This part stands a 24 kg robot arm on a café counter that is hosed down. Heights are from the counter. Four M8 bolts on a 156 mm circle and two 6 mm pins at its sides hold it, within 200 mm across. The first joint plugs in from above: a 100 mm spigot, stepped to 99 mm, enters 17 mm deep from a mouth at 141.5 mm, with sixteen radial M4 threads 6 mm below the mouth and a 3 mm dowel in its end on a 91 mm circle. Over the countersunk screws of this joint, in the top 12 mm, goes a band of 1 mm sheet on 1 mm of squeezed silicone, 112 mm outside; two radial M2.5 screws, one at each side and 6 mm below the mouth, hold its halves. From below comes a cover with a 120 × 3 mm rim, a 99 mm sealed spigot up to 14 mm and six M3 screws on a 110 mm circle. One side takes a connector at 106 mm (flange 28 × 40 mm, 22 mm hole, two M3 screws 30 mm apart, upright) and an M12 × 1.5 vent at 60 mm. Peak load is 217 N m in bending and in twist. We need 500 a year.

At 500 a year a hollow column with a wide foot suits sand casting in A356: one core forms the 92 mm bore, and machining finishes the seats. Cutting it from solid would turn most of a 180 mm billet into chips.

The column is 112 mm outside, so its wall is 10 mm. Bending stress in the plain column at 217 N m is only about 3 MPa; the side fittings set the wall. A flat 54 mm from the axis is 29.7 mm wide, enough for the 28 mm connector, and leaves 8 mm of metal. The connector's 6 mm deep holes therefore stay blind and can't leak, and the vent gets its full thread.

The foot is 180 mm across and 14 mm thick, with room for the bolt heads beside the column. A small web cast below the joint's seat takes the dowel. Powder coating protects the outside.

The model, in FreeCAD:

```python
"""Base."""

import math
import FreeCAD as App
import Part
from FreeCAD import Vector

SHOULDER_HEIGHT = 204.5
PITCH = {2: 0.4, 2.5: 0.45, 3: 0.5, 4: 0.7, 5: 0.8, 6: 1, 8: 1.25, 12: 1.75}
CLEAR = {2: 2.4, 2.5: 2.9, 3: 3.4, 4: 4.5, 5: 5.5, 6: 6.6, 8: 9}
SUNK_HEAD = 2.24  # ISO 10642 head, in thread diameters
SINK = 0.3  # a countersunk head lies this far under a round face
LEAD = 0.5  # lead-in chamfer
BREAK = 0.3  # of a cut edge that a hand meets
DOWEL = 3
DOWEL_HOLE, DOWEL_HOLE_DEPTH = 3.1, 4  # takes its free end
GAP = 1  # between a housing and the link that it turns
BAND = 1  # sheet of the bands
BAND_SEAL_GAP = 1
BAND_ANGLES = (90, 270)
SPIGOT_TAIL = 5  # beyond the band, with the inner O-ring
SEAL_STEP, STEP_LEAD = 1, 30  # a spigot's tail is smaller by this, so that its O-ring passes the sleeve's holes untouched; angle of the step
STEP_LENGTH = SEAL_STEP / 2 / math.tan(math.radians(STEP_LEAD))
WEB, WEB_REACH, WEB_ANGLE = 9, 8, 270  # cast behind a sleeve's floor, it takes the spigot's dowel


class Coupling:
    """A spigot in a sleeve, clocked by a dowel in its end and held by radial screws, which lie between two O-rings and under a sealed band.
    The sleeve's mouth is at z = 0, the sleeve below."""

    def __init__(self, d, spigot, width, m, count):
        self.d, self.spigot, self.width = d, spigot, width
        self.angles = [(k + 0.5) * 360 / count for k in range(count)]
        self.tail, self.step = spigot - SEAL_STEP, width - 1
        self.band = d - 2 * BAND
        self.sleeve = self.band - 2 * BAND_SEAL_GAP
        self.depth = width + SPIGOT_TAIL
        self.pin_circle = spigot - 3 * DOWEL
        self.hole, self.countersink = m + 0.2, SUNK_HEAD * m + 2 * SINK


SHOULDER_COUPLING = Coupling(d=112, spigot=100, width=12, m=4, count=16)
SHOULDER_AXIS = 62  # z of the neck
BASE_TOP = SHOULDER_HEIGHT - SHOULDER_AXIS - GAP
BASE_BORE = 92
FOOT, FOOT_HEIGHT, FOOT_CONE, FOOT_CIRCLE, FOOT_PIN = 180, 14, 8, 156, 6
COVER = 120
COVER_RECESS = 7
COVER_CIRCLE = 110
COVER_SCREWS = 6
COVER_TOP = 14
COVER_THREAD, INLET_THREAD = 6, 5
INLET_HEIGHT, INLET_FLAT = 106, 54
INLET_BORE, INLET_SIZE, INLET_HOLES = 22, (28, 40), 30  # bulkhead housing of a heavy-duty connector, size 3A
VENT_HEIGHT, VENT_SEAT = 60, 28  # under the connector
VENT_THREAD = 12


def outline(*corners):
    """Half section (r, z) of a round piece from its corners (diameter, z) or (diameter, z, chamfer)."""
    spots, points = [Vector(c[0] / 2, 0, c[1]) for c in corners], []
    for k, (corner, spot) in enumerate(zip(corners, spots)):
        if len(corner) > 2:
            for other in (spots[k - 1], spots[(k + 1) % len(spots)]):
                points.append(spot + (other - spot).normalize() * corner[2])
        else:
            points.append(spot)
    return points


def turned(points):
    """Revolves a half section about z."""
    section = Part.Face(Part.makePolygon(points + [points[0]]))
    return Part.makeSolid(section.revolve(Vector(0, 0, 0), Vector(0, 0, 1), 360))


def placed(shape, places):
    return [shape.transformed(place.toMatrix()) for place in places]


def bore(d, depth):
    """A flat-bottomed hole, down from the origin."""
    return Part.makeCylinder(d / 2, depth, Vector(0, 0, -depth))


def drill_depth(m, thread):
    return thread + 2 * PITCH[m]


def tapped(m, thread):
    """A blind thread with its core hole."""
    core, depth = m - PITCH[m], drill_depth(m, thread)
    return turned(outline((0, 0), (m, 0), (m, -thread), (core, -thread), (core, -depth), (0, -depth)))


def spaced(count, first=0):
    return [first + k * 360 / count for k in range(count)]


def move(x, y, z):
    return App.Placement(Vector(x, y, z), App.Rotation())


def turn(axis, angle):
    return App.Placement(Vector(0, 0, 0), App.Rotation(axis, angle))


def circle(d, z, angles):
    return [turn(Vector(0, 0, 1), a) * move(d / 2, 0, z) for a in angles]


def radial(d, z, angles):
    """Places on a cylinder, each with its z pointing outward."""
    return [place * turn(Vector(0, 1, 0), 90) for place in circle(d, z, angles)]


FLIP = turn(Vector(1, 0, 0), 180)


def under(d, z, angles):
    """A bolt circle that is worked from below."""
    return [place * FLIP for place in circle(d, z, angles)]


def web(c, top):
    """A segment across a sleeve's throat."""
    r, z = c.spigot / 2 + 1, top - c.depth - WEB
    disc = Part.makeCylinder(r, WEB, Vector(0, 0, z))
    reach = c.spigot / 2 - WEB_REACH
    side = Part.makeBox(2 * r + 2, r, WEB + 2, Vector(-r - 1, -reach - r, z - 1))
    return disc.common(side)


def sleeve(c, top):
    """The holes in the female half of a coupling: countersunk holes, dowel hole and the band's threads."""
    wall = (c.sleeve - c.spigot) / 2 + 1
    hole = turned(outline((0, -wall), (c.hole, -wall), (c.hole, (c.hole - c.countersink) / 2), (c.countersink + 1, 0.5), (0, 0.5)))
    holes = placed(hole, radial(c.sleeve, top - c.width / 2, c.angles))
    holes += placed(bore(DOWEL_HOLE, DOWEL_HOLE_DEPTH), circle(c.pin_circle, top - c.depth, [WEB_ANGLE]))
    holes += placed(bore(2.5, wall), radial(c.sleeve, top - c.width / 2, BAND_ANGLES))
    return holes


def seat_corners(c, mouth):
    """A sleeve's stepped bore, from its floor toward its mouth."""
    return [(d, mouth - deep) for d, deep in ((c.tail, c.depth), (c.tail, c.step + STEP_LENGTH), (c.spigot, c.step))]


def base_outline():
    c = SHOULDER_COUPLING
    return outline((COVER + 1, 0, LEAD), (FOOT, 0, 1), (FOOT, FOOT_HEIGHT, 2), (c.d + 2 * FOOT_CONE, FOOT_HEIGHT), (c.d, FOOT_HEIGHT + FOOT_CONE),
                   (c.d, BASE_TOP - c.width, BREAK), (c.sleeve, BASE_TOP - c.width), (c.sleeve, BASE_TOP), (c.spigot, BASE_TOP, LEAD),
                   *seat_corners(c, BASE_TOP)[::-1], (BASE_BORE, BASE_TOP - c.depth), (BASE_BORE, COVER_TOP + 1), (c.tail, COVER_TOP + 1),
                   (c.tail, COVER_RECESS, 1), (COVER + 1, COVER_RECESS))


FOOT_BOLTS, FOOT_PINS = spaced(4, 45), spaced(2, 90)
FOOT_HOLES = ((CLEAR[8], FOOT_BOLTS), (FOOT_PIN, FOOT_PINS))
INLET = radial(2 * INLET_FLAT, INLET_HEIGHT, [0])[0] * turn(Vector(0, 0, 1), 90)  # the mouth looks sideways, so that hood, gland and cable pass over the foot
INLET_SCREWS = [INLET * move(0, side * INLET_HOLES / 2, 0) for side in (-1, 1)]
VENT = radial(2 * INLET_FLAT, VENT_HEIGHT, [0])[0]

base = turned(base_outline())
base = base.fuse(web(SHOULDER_COUPLING, BASE_TOP)).removeSplitter()
for hole in sleeve(SHOULDER_COUPLING, BASE_TOP):
    base = base.cut(hole)
for d, angles in FOOT_HOLES:
    hole = turned(outline((0, 0), (d + 2 * LEAD, 0), (d, LEAD), (d, FOOT_HEIGHT - LEAD), (d + 2 * LEAD, FOOT_HEIGHT), (0, FOOT_HEIGHT)))
    for cutter in placed(hole, circle(FOOT_CIRCLE, 0, angles)):
        base = base.cut(cutter)
for hole in placed(tapped(3, COVER_THREAD), under(COVER_CIRCLE, COVER_RECESS, spaced(COVER_SCREWS))):
    base = base.cut(hole)

# seat of the connector
seat_height = INLET_SIZE[1] + 2
base = base.cut(Part.makeBox(5, FOOT, seat_height, Vector(INLET_FLAT, -FOOT / 2, INLET_HEIGHT - seat_height / 2)))
base = base.cut(placed(bore(INLET_BORE, 12), [INLET])[0])
for hole in placed(tapped(3, INLET_THREAD), INLET_SCREWS):
    base = base.cut(hole)

# M12 x 1.5
base = base.cut(Part.makeBox(5, FOOT, VENT_SEAT, Vector(INLET_FLAT, -FOOT / 2, VENT_HEIGHT - VENT_SEAT / 2)))
base = base.cut(placed(bore(VENT_THREAD, 12), [VENT])[0])

result = base.removeSplitter()
Part.show(result)
```
